In a power-off brake, springs push this part against a lined disc, and an electromagnet pulls it back.

- Travel: 0.3 mm along the shaft.
- Magnet: 148 mm across, coil between 80 and 114 mm, inner pole from 59 mm. About 2.9 mWb must pass from the inner to the outer pole.
- Six springs, 11 mm across, on a 132 mm circle, 224 N each.
- Lining: 84 to 118 mm.
- Three fixed spacers, 10 mm in diameter, on the same 132 mm circle at 90°, 210° and 330°, pass by and keep the part from turning against 24 N m.
- The shaft inside is 56.6 mm and turns.
- Space along the axis: 9 mm from the magnet's face to the brake's hub, which is 78 mm across.
- 3,000 a year.

The part closes a magnetic circuit, so it is soft mild steel, S235. It is flat, and at 3,000 a year a laser cuts it without a die. Both faces are then ground, since the whole travel is only 0.3 mm.

Thickness follows from the flux. At the coil's inner edge, π × 80 × 7.6 = 1,910 mm² carries 2.9 mWb at 1.5 T. With the gap, 7.6 mm also leaves 1.1 mm to the hub.

The outside is 148 mm, to cover the outer pole and the springs. The 59 mm bore matches the inner pole and clears the shaft by 1.2 mm. Three notches, 10.5 mm wide and open to the rim, straddle the spacers with 0.25 mm a side. They guide the plate and take the torque, about 120 N each.

CAD program (build123d, mm):

```python
"""Armature."""

from build123d import *

BRAKE_D = 148
BRAKE_BORE = 59
GUIDE_PCD = 132
GUIDE_ANGLES = (90, 210, 330)
GUIDE_D = 10
GUIDE_NOTCH = 10.5
ARMATURE_T = 7.6

with BuildPart() as armature:
    with BuildSketch():
        Circle(BRAKE_D / 2)
        Circle(BRAKE_BORE / 2, mode=Mode.SUBTRACT)
        with PolarLocations(GUIDE_PCD / 2 + GUIDE_D, len(GUIDE_ANGLES), GUIDE_ANGLES[0]):
            SlotCenterToCenter(2 * GUIDE_D, GUIDE_NOTCH, mode=Mode.SUBTRACT)
    extrude(amount=ARMATURE_T)

result = armature.part
```
